One of two fixed contacts on a telegraph relay's wooden base, this block joins the relay's inner wiring to a removable tapered plug. It also stores the plug when the circuit is left open.

Datum: the plug's axis when it closes the circuit, at the block's top face; this block lies towards -y.
- Plug: taper 1:10, 4.5 mm across at the top face and 3.45 mm at its tip, 10.5 mm below. The taper ends at 5.1 mm.
- The opposite block starts at y = +0.5 mm; keep a gap of 0.8 to 1.5 mm.
- Two 2.5 mm wood screws enter the base at y = -5.3 and -17.8 mm, 4.25 mm below the top.
- The table is 16 mm below the top face.
- The inner wire, 0.9 mm over its insulation, is clamped at the far end by an M3 screw 4.2 mm long.
- Plug pushed with up to 50 N; 12 V, 0.5 A.
- 200 a year.

Two tapered holes and a wire clamp have to share one short bar with two wood screws. The block is milled from brass, 8.5 mm square, and reaches from y = -0.5 to -23.8 mm.

The working socket is cut into the end at the 1 mm gap. The parking hole is whole and sits at y = -12.5 mm, between the wood screws, with at least 1.5 mm of metal to their 2.7 mm holes. It has the plug's own taper, so the plug holds there by friction too. At 4.8 mm across the top it lets the plug sink 3 mm deeper, and the tip still clears the table by 2.5 mm.

The M3 thread enters the far end 6.4 mm deep and runs out into a wood screw's hole. The 4.2 mm clamp screw stops 0.45 mm short of that hole, so the two screws never meet.

The part in CadQuery (millimetres):

```python
"""Parking block. The origin is on the working plug's axis at mid-height, 4.25 mm below the top face; the base lies towards -x."""

import cadquery as cq

M3 = (3, 0.5)
BLOCK = 8.5
BLOCK_HOLE = 2.7
BLOCK_SINK = 5.5
SWITCH_GAP = 1
SWITCH_END = 23.8
SWITCH_HOLES = (5.3, 17.8)
SWITCH_MID = 12.5
SOCKET_D, TAPER, END_TAP = 4.5, 0.1, 6.4  # plug taper 1:10; the end thread runs out in a wood screw's hole
PARK_D = 4.8  # the spare hole has the plug's taper too


def drilled(d, depth, y):
    """The room of a blind hole with the drill's point."""
    return (
        cq.Workplane("XY", origin=(0, y, 0))
        .polyline([(0, 0), (d / 2, 0), (d / 2, depth), (0, depth + 0.3 * d)])
        .close()
        .revolve(360, (0, 0, 0), (0, 1, 0))
    )


def socket(d=SOCKET_D, y=0):
    return cq.Solid.makeCone((d - TAPER * BLOCK) / 2, d / 2, BLOCK, cq.Vector(0, y, -BLOCK / 2))


block = (
    cq.Workplane("XY")
    .box(BLOCK, SWITCH_END - SWITCH_GAP / 2, BLOCK)
    .translate((0, -(SWITCH_END + SWITCH_GAP / 2) / 2, 0))
    .cut(socket())
)

# Countersunk holes for the block's two wood screws, from its +x face.
block = (
    block.copyWorkplane(cq.Workplane("YZ", origin=(BLOCK / 2, 0, 0)))
    .pushPoints([(-y, 0) for y in SWITCH_HOLES])
    .cskHole(BLOCK_HOLE, BLOCK_SINK, 90)
)

block = block.cut(socket(PARK_D, -SWITCH_MID)).cut(drilled(M3[0], END_TAP + 0.5, -SWITCH_END))

result = block
```
